Design the soft suction cup of a small gripper that lifts cards, cartons and flat parts by smooth, dry faces 25 mm wide. It pushes onto a 7.6 mm metal spigot, 7.5 mm long, with a 9.6 mm ridge 4 to 5 mm from the flat shoulder on which the cup seats; it should come off by hand when worn. On one of the gripper's two spigots, a screw head beside the shoulder stands 0.4 mm above it, from 6 mm off the spigot's axis outward. At 50 kPa of vacuum it must hold at least 3 N, settle on faces leaning 5°, and reach no more than 28 mm from the shoulder. Yearly need: 6,000.

A face that leans calls for bellows, and thin silicone folds softly enough for the lip to follow. The lip is 20 mm across, which leaves 2.5 mm to each edge of the part, and thins to a 0.5 mm edge so that it seals. Two folds and a flared lip give the lean in a height of 23.3 mm.

The narrowest bore of the bellows limits the pull I count on. At 11.8 mm it gives 109 mm² x 0.05 N/mm² = 5.45 N, against the 3 N asked.

The neck's bore is 0.6 mm smaller than the spigot, at both shank and ridge. Stretched on, it holds and seals without a clamp, yet peels off by hand. A thick 15 mm neck keeps that grip while the bellows move.

A foot as wide as the bead above it would reach over 6 mm from the axis and press up to 0.4 mm into the screw head beside the shoulder. So the foot is stepped in to 11 mm across over its first 0.6 mm. Stretched on the spigot, it measures about 11.4 mm and passes 0.3 mm inside the head, and the bead stays 0.2 mm above it.

It is compression moulded between split halves round a core, from which the soft part is peeled. The core forms the whole sealing face, so the flash lies behind the lip.

CAD program (build123d, mm):

```python
"""Cup."""

from build123d import *

SPIGOT_D = 7.6
SPIGOT_NECK = 4
SPIGOT_RIDGE_D = 9.6
CUP_D, CUP_H, CUP_WAIST_D, CUP_NECK_D, CUP_NECK_H, CUP_BEAD_D = 20, 23.3, 13.2, 15, 9, 14.4
CUP_FOLDS, CUP_WAISTS, CUP_LIP_T = (11.3, 17.2), (14.3, 20.1), 0.5
CUP_STRETCH = 0.6  # of the neck's bore on the spigot
CUP_FOOT_D, CUP_FOOT_H = 11, 0.6  # stepped in to clear the screw head beside the shoulder


def profile(points, plane=Plane.XZ):
    """A closed outline through (u, v) or (u, v, corner radius)."""
    with BuildSketch(plane) as outline:
        Polygon(*[p[:2] for p in points], align=None)
        for u, v, radius in (p for p in points if len(p) == 3):
            fillet(outline.vertices().sort_by_distance((u, v, 0))[0], radius)
    return outline.sketch


def cup_outside():
    """The cup's outer line, from its seat to its lip."""
    r, waist, neck, bead, foot = CUP_D / 2, CUP_WAIST_D / 2, CUP_NECK_D / 2, CUP_BEAD_D / 2, CUP_FOOT_D / 2
    return [(foot, 0), (foot, CUP_FOOT_H, 0.2), (bead - 0.6, CUP_FOOT_H, 0.5),
            (bead + 0.2, 1.9, 2), (bead - 0.4, 3.5, 0.4), (neck, 4.3, 1), (neck, CUP_NECK_H, 0.3),
            (r, CUP_FOLDS[0] - 1.2, 1.3), (r, CUP_FOLDS[0] + 0.9, 1.3), (waist - 0.4, CUP_WAISTS[0], 0.5),
            (r + 0.1, CUP_FOLDS[1] - 0.9, 1.4), (r + 0.1, CUP_FOLDS[1] + 0.9, 1.4), (waist - 0.3, CUP_WAISTS[1], 0.5), (r, CUP_H - CUP_LIP_T), (r, CUP_H)]


def cup_inside():
    """The cup's inner line, from its lip to its seat."""
    r, waist = CUP_D / 2, CUP_WAIST_D / 2
    neck, ridge = (SPIGOT_D - CUP_STRETCH) / 2, (SPIGOT_RIDGE_D - CUP_STRETCH) / 2
    return [(r - 0.6, CUP_H), (waist - 1.7, CUP_WAISTS[1], 1.2), (r - 0.3, CUP_FOLDS[1], 0.8), (waist - 1.8, CUP_WAISTS[0], 1.2),
            (r - 0.4, CUP_FOLDS[0], 0.8), (ridge, CUP_NECK_H + 0.4, 0.5), (ridge, SPIGOT_NECK), (neck, SPIGOT_NECK), (neck, 0.5), (neck + 0.5, 0)]


with BuildPart() as cup:
    revolve(profile(cup_outside() + cup_inside()), Axis.Z)

result = cup.part
```
